Front door of a floor-standing electrical cabinet with fan cooling. Datum: middle of the opening, x right, z up, depth from the door's face.

- Opening 762 × 1,900 mm; stop faces 24 mm deep, 15 mm wide all round.
- Turns 107° on a vertical axis at x 366.5, depth 10, on 10 mm pins at top and bottom. A third pivot's bush is welded inside the right edge from z 79.5 to 99.5.
- With the door open, trays reaching x = 361.5 slide out. The right edge may be deeper only at that bush and within 50 mm of the ends.
- Takes a panel instrument, cut-out 138 to 139 mm square, at x 216, z 790.
- Takes a quarter-turn lock at x −337, z 0: hole 22.5 mm, 20.2 across flats.
- Air enters below z −670 and leaves above z 720. Screens behind keep probes out.
- Stiffeners are welded on separately. 200 a year.

A folded pan of 1.5 mm steel, punched and powder coated, suits this size and number. It measures 753 × 1,894 × 20 mm, so 4.5 mm stays free at the sides and 3 mm above and below.

The hinge edge takes the most thought. At the full 20 mm depth its rear corner would swing at a radius of 14.1 mm and strike the stop face, which lies 14 mm behind the axis. I cut it to 16 mm, which brings that corner to 11.7 mm. The trays ask for more. At 107° a 16 mm edge would reach in to x = 357.8, across their path. Cut to 8 mm it stops at 365.5 and clears them by 4 mm. The deeper edge stays only at the ends and at the middle bush.

The vents are 334 slots of 33 × 4 mm: 206 low down for intake and 128 at the top. The upper ones stand left of the instrument, whose cut-out is 138.4 mm square.

The model, in build123d:

```python
"""Door. The origin is the middle of its face: x points right, y up, and depth counts toward -z. Heights in the constants count from the floor, 1100 below."""

from itertools import pairwise
from build123d import *

UP = (0, 0, 1)
DOWN = (0, 0, -1)
BACK = (0, 1, 0)
RIGHT = (1, 0, 0)
CUT = Mode.SUBTRACT
SKIN = 1.5
BEND_RADII = {SKIN: 2}
WIDTH = 800
POST_FACE = 19
SILL_TOP, HEAD_UNDER = 150, 2050
MIDDLE = (SILL_TOP + HEAD_UNDER) / 2
SLOT, COLUMN_PITCH, ROW_PITCH = (33, 4), 50, 10
COLUMNS = [COLUMN_PITCH * (k - 6.5) for k in range(14)]
UPPER_COLUMNS, UPPER_ROWS, UPPER_BANDS = COLUMNS[:8], 8, (1860, 1965)
TALL_COLUMNS, TALL_ROWS = COLUMNS[:4] + COLUMNS[10:], 22
SHORT_COLUMNS, SHORT_ROWS, LOWEST_ROW = COLUMNS[4:10], 5, 212
DOOR_GAP = 3
DOOR_SIDE_GAP = 4.5
DOOR_DEPTH = 20
DOOR_WIDTH, DOOR_HEIGHT = WIDTH - 2 * (POST_FACE + DOOR_SIDE_GAP), HEAD_UNDER - SILL_TOP - 2 * DOOR_GAP
PIVOT_X, PIVOT_Y = (DOOR_WIDTH - DOOR_DEPTH) / 2, DOOR_DEPTH / 2
PIVOT_D = 10
PIVOT_HOLE = 11
HEEL, HEEL_RELIEF, HEEL_END = 16, 8, 50
PIVOT_BUSH = (DOOR_DEPTH - 2 * SKIN, PIVOT_D + 0.3, 20)
PIVOTS = [(SILL_TOP, UP), (HEAD_UNDER, DOWN), (1175, UP)]  # seats; the middle one stands where a drawn tray has no gear
LOCK_X = -337
LOCK_HOLE = (22.5, 20.2)  # standard quarter-turn lock hole: across, and between its flats
CONTROLLER_X, CONTROLLER_Z = 216, 1890
CUTOUT = 138.4


def spread(count, pitch, middle=0):
    return [middle + pitch * (k - (count - 1) / 2) for k in range(count)]


def grid(us, vs):
    return [(u, v) for u in us for v in vs]


def block(x0, x1, y0, y1, z0, z1, mode=Mode.ADD):
    with Locations(((x0 + x1) / 2, (y0 + y1) / 2, (z0 + z1) / 2)):
        Box(abs(x1 - x0), abs(y1 - y0), abs(z1 - z0), mode=mode)


def pads(wide, high, z0, z1, points=((0, 0),), mode=Mode.ADD):
    with Locations(*[(x, y, (z0 + z1) / 2) for x, y in points]):
        Box(wide, high, abs(z1 - z0), mode=mode)


def along(axis, section, start, end, mode=Mode.ADD):
    """Extrudes a section drawn in (y, z), (x, z) or (x, y) along x, y or z."""
    plane, way = {"x": (Plane.YZ.offset(start), RIGHT), "y": (Plane.XZ.offset(-start), BACK), "z": (Plane.XY.offset(start), UP)}[axis]
    extrude(plane * section, amount=end - start, dir=way, mode=mode)


def outline(*corners):
    with BuildSketch() as sketch:
        Polygon(*corners, align=None)
    return sketch.sketch


def circles(d, points=((0, 0),)):
    with BuildSketch() as sketch:
        with Locations(*points):
            Circle(d / 2)
    return sketch.sketch


def slots(size, points, angle=0):
    with BuildSketch() as sketch:
        with Locations(*points):
            SlotOverall(*size, rotation=angle)
    return sketch.sketch


def flatted(d, flats):
    """A circle with two flats, left and right."""
    with BuildSketch() as sketch:
        Circle(d / 2)
        Rectangle(flats, d + 1, mode=Mode.INTERSECT)
    return sketch.sketch


def folded(t, *corners):
    """The section of sheet folded square at each corner; the metal lies to the left of the way."""
    face, radius = [Vector(*corner) for corner in corners], BEND_RADII.get(t, t)
    lefts = [Vector(UP).cross(b - a).normalized() * t for a, b in pairwise(face)]
    other = [face[0] + lefts[0], *[p + m + n for p, m, n in zip(face[1:], lefts, lefts[1:])], face[-1] + lefts[-1]]
    with BuildSketch() as sketch:
        Polygon(*face, *other[::-1], align=None)
        for p, q, m, n in zip(face[1:], other[1:], lefts, lefts[1:]):
            outer, inner = (p, q) if m.cross(n).Z > 0 else (q, p)
            fillet(sketch.vertices().sort_by_distance(outer)[0], radius + t)
            fillet(sketch.vertices().sort_by_distance(inner)[0], radius)
    return sketch.sketch


def pan(wide, high, deep):
    """A skin panel with its face on z = 0 and four flanges toward -z that lap at the corners."""
    x, y, bend, lap = wide / 2, high / 2, BEND_RADII[SKIN] + SKIN, SKIN + 0.2
    along("y", folded(SKIN, (x, -deep), (x, 0), (-x, 0), (-x, -deep)), bend - y, y - bend)
    along("x", folded(SKIN, (y, -deep), (y, 0), (-y, 0), (-y, -deep)), bend - x, x - bend)
    pads(SKIN, high, -deep, -bend, grid(spread(2, wide - SKIN), [0]))
    pads(wide - 2 * lap, SKIN, -deep, -bend, grid([0], spread(2, high - SKIN)))


lowest, bush = LOWEST_ROW - MIDDLE, PIVOTS[2][0] + DOOR_GAP + SKIN - MIDDLE
vents = grid(UPPER_COLUMNS, [v for z in UPPER_BANDS for v in spread(UPPER_ROWS, ROW_PITCH, z - MIDDLE)])
vents += grid(TALL_COLUMNS, [lowest + ROW_PITCH * k for k in range(TALL_ROWS)])
vents += grid(SHORT_COLUMNS, [lowest + ROW_PITCH * k for k in range(SHORT_ROWS)])
with BuildPart() as part:
    pan(DOOR_WIDTH, DOOR_HEIGHT, DOOR_DEPTH)
    heel = outline((PIVOT_X + 3, -DOOR_DEPTH), (DOOR_WIDTH / 2, -DOOR_DEPTH), (DOOR_WIDTH / 2, -HEEL), (PIVOT_X + 7, -HEEL))
    along("y", heel, -DOOR_HEIGHT / 2, DOOR_HEIGHT / 2, CUT)  # the hinge side is shallower, to swing clear of the stop face
    for ends in ((HEEL_END - DOOR_HEIGHT / 2, bush), (bush + PIVOT_BUSH[2], DOOR_HEIGHT / 2 - HEEL_END)):
        block(DOOR_WIDTH / 2 - SKIN, DOOR_WIDTH / 2, *ends, -HEEL, -HEEL_RELIEF, CUT)  # the trays slide out past it
    along("y", circles(PIVOT_HOLE, [(PIVOT_X, -PIVOT_Y)]), -DOOR_HEIGHT / 2, DOOR_HEIGHT / 2, CUT)
    pads(CUTOUT, CUTOUT, -SKIN, 0, [(CONTROLLER_X, CONTROLLER_Z - MIDDLE)], CUT)
    along("z", Pos(LOCK_X, 0) * flatted(*LOCK_HOLE), -SKIN, 0, CUT)
    along("z", slots(SLOT, vents), -SKIN, 0, CUT)

result = part.part
```
